- The turning face of a rotary table; fixtures bolt to it. Heights are from the unit's base.
- Load face at 57: eight M6 on a 48 circle, 32 H9 recess, 4 H9 slot for a pin 24 from the axis, midway between two holes.
- Loads: 196 N radial, 363 pressing, 197 pulling, 5.3 N m tilting.
- Bearing below: inner ring 35 bore, top at 44.5, to be clamped from above.
- Shaft inside that ring: top at 41.2, six M5 on a 21 circle, a 3 mm pin 14 from the axis, midway between two of them and directly toward the arm, standing 2.8 proud.
- Fixed ring underneath: 67 across, top at 46.5, open to 44.
- Stop arm, 21.2 wide: flat root 29 from the axis, two M5 13 apart at height 51, in 5.3 holes; 420 N sideways, 55 from the axis.
- At least 10 mm clear through the centre.
- Yearly need: 5,000.

Load face, rim and centring recess must run true to each other, so they are turned in one chucking from 6061-T6. The hub follows, then holes and seats are milled, and the part is anodised.

The plate is 65 mm across and 10 thick, 0.5 mm above the fixed ring. Its hub, 0.02 under the bearing's bore, centres it and lifts off by hand. A 37.6 mm shoulder lands on the inner ring while the hub ends 0.25 mm above the shaft, so the screws always clamp the ring. The pin's slot is radial: it sets the angle and leaves centring to the hub.

A 30 mm well takes the screw heads to 1.3 mm below the recess floor, clear of the fixture's spigot.

The arm's seat is milled 21.8 wide, which leaves the arm 0.3 mm a side. If the joint ever slips, the screws catch the arm first, after 0.15 mm in its 5.3 holes; 420 N puts about 15 MPa of shear on the two. A second, identical seat lies a quarter turn away.

CAD program (CadQuery, mm):

```python
"""Table. The arm's seat lies on +X."""

import math
import cadquery as cq

M5_D, M5_DRILL = 5, 4.2
M6_D = 6
DRILL_POINT = 140
LEAD = 0.3  # lead-in chamfer at threads, seats and spigots
PIN_SLOT = (4, 2, 4.5)  # width, travel, depth: 4 H9 slots for ISO 2338 pins
UPPER_BORE, UPPER_WIDTH = 35, 7
UPPER_Z = 37.5
INNER_SHOULDER_D = 37.6
SLIP_FIT = 0.02  # the table lifts off the upper ring and the pin by hand
CLAMP_GAP = 0.25  # under the hub, so that the screws load the bearing's inner ring, 7 +0/-0.12 high
HUB_D = UPPER_BORE - SLIP_FIT
CLEAR_M5 = 5.3
SHAFT_BORE = 12  # for the load's tubes and wires
JOINT_Z = 41.2
PIN_D = 3
PIN_R = 14
TABLE_D, TABLE_T, TABLE_TOP, TABLE_CHAMFER = 65, 10, 57, 1.2
LOAD_PCD, LOAD_HOLES = 48, 8
CENTRING_D, CENTRING_DEPTH, CENTRING_CHAMFER = 32, 4.5, 0.8  # 32 H9 centring recess
WELL_D, WELL_Z, HUB_PCD, HUB_SCREWS, HUB_START = 30, 46.2, 21, 6, 30
TABLE_SLOT_R, TABLE_SLOT_ANGLE = 24, 202.5
SEAT_R, SEAT_W, SEAT_CHAMFER_L, SEAT_ANGLES = 29, 21.8, 19, (0, -90)
SEAT_THREAD, SEAT_DRILL = 11, 12.3
HUB_Z = JOINT_Z + CLAMP_GAP
HUB_SLOT = (PIN_D + SLIP_FIT, 0.6, 3)  # radial, so that the pin only clocks the table and the hub alone centres it
ARM_SCREW_Y, ARM_SCREW_Z = 6.5, 51
SIDES = (-1, 1)


def polar(r, angle):
    return r * math.cos(math.radians(angle)), r * math.sin(math.radians(angle))


def tan(angle):
    return math.tan(math.radians(angle))


def tapped_hole(d, drill, depth, drilled):
    """A chamfered blind thread, sunk from the origin along -X, with its tap drill's hole below it."""
    point = drill / 2 / tan(DRILL_POINT / 2)
    return (
        cq.Workplane("XY")
        .polyline([
            (0, 0), (0, d / 2 + LEAD), (-LEAD, d / 2), (-depth, d / 2),
            (-depth, drill / 2), (-drilled, drill / 2), (-drilled - point, 0),
        ])
        .close()
        .revolve(360, (0, 0, 0), (1, 0, 0))
    )


def half_section(corners):
    """Half the section of a round piece, from (diameter, height) or (diameter, height, chamfer)."""
    points = [cq.Vector(d / 2, z) for d, z, *_ in corners]
    outline = []
    for i, (_, _, *size) in enumerate(corners):
        if size:
            for neighbour in (points[i - 1], points[(i + 1) % len(points)]):
                outline.append(points[i] + (neighbour - points[i]).normalized() * size[0])
        else:
            outline.append(points[i])
    return cq.Workplane("XZ").polyline(outline).close()


def pin_slot(body, z, into, r, angle, size=PIN_SLOT):
    """Sinks a chamfered radial slot into the body, from height z up (into = 1) or down (into = -1)."""
    slot_width, travel, slot_depth = size
    face = cq.Plane(origin=(0, 0, z), xDir=(*polar(1, angle), 0), normal=(0, 0, into))
    for width, depth, taper in ((slot_width, slot_depth, 0), (slot_width + 2 * LEAD, LEAD, 45)):
        slot = cq.Workplane(face).center(r, 0).slot2D(travel + width, width)
        body = body.cut(slot.extrude(depth, taper=taper))
    return body


under, shoulder = TABLE_TOP - TABLE_T, UPPER_Z + UPPER_WIDTH
table = half_section([
    (SHAFT_BORE, HUB_Z), (HUB_D, HUB_Z, LEAD), (HUB_D, shoulder), (INNER_SHOULDER_D, shoulder),
    (INNER_SHOULDER_D, under), (TABLE_D, under, LEAD), (TABLE_D, TABLE_TOP, TABLE_CHAMFER),
    (CENTRING_D, TABLE_TOP, CENTRING_CHAMFER), (CENTRING_D, TABLE_TOP - CENTRING_DEPTH),
    (WELL_D, TABLE_TOP - CENTRING_DEPTH, LEAD), (WELL_D, WELL_Z), (SHAFT_BORE, WELL_Z, LEAD),
]).revolve(360, (0, 0, 0), (0, 1, 0))
table = (
    table.copyWorkplane(cq.Workplane("XY", origin=(0, 0, TABLE_TOP)))
    .polarArray(LOAD_PCD / 2, 0, 360, LOAD_HOLES)
    .cskHole(M6_D, M6_D + 2 * LEAD, 90)
)
table = pin_slot(table, TABLE_TOP, -1, TABLE_SLOT_R, TABLE_SLOT_ANGLE)
table = (
    table.copyWorkplane(cq.Workplane("XY", origin=(0, 0, WELL_Z)))
    .polarArray(HUB_PCD / 2, HUB_START, 360, HUB_SCREWS)
    .hole(CLEAR_M5)
)
table = pin_slot(table, HUB_Z, 1, PIN_R, 0, HUB_SLOT)

seat = cq.Workplane("XY", origin=(SEAT_R, 0, under)).box(
    TABLE_T, SEAT_W, TABLE_T, centered=(False, True, False)
)
seat_chamfer = (
    cq.Workplane("XZ")
    .polyline([(SEAT_R - LEAD, TABLE_TOP), (SEAT_R, TABLE_TOP - LEAD), (SEAT_R + LEAD, TABLE_TOP)])
    .close()
    .extrude(SEAT_CHAMFER_L / 2, both=True)
)
arm_screw = tapped_hole(M5_D, M5_DRILL, SEAT_THREAD, SEAT_DRILL)
arm_screws = [arm_screw.translate((SEAT_R, side * ARM_SCREW_Y, ARM_SCREW_Z)) for side in SIDES]
for angle in SEAT_ANGLES:
    for tool in (seat, seat_chamfer, *arm_screws):
        table = table.cut(tool.rotate((0, 0, 0), (0, 0, 1), angle))

result = table
```
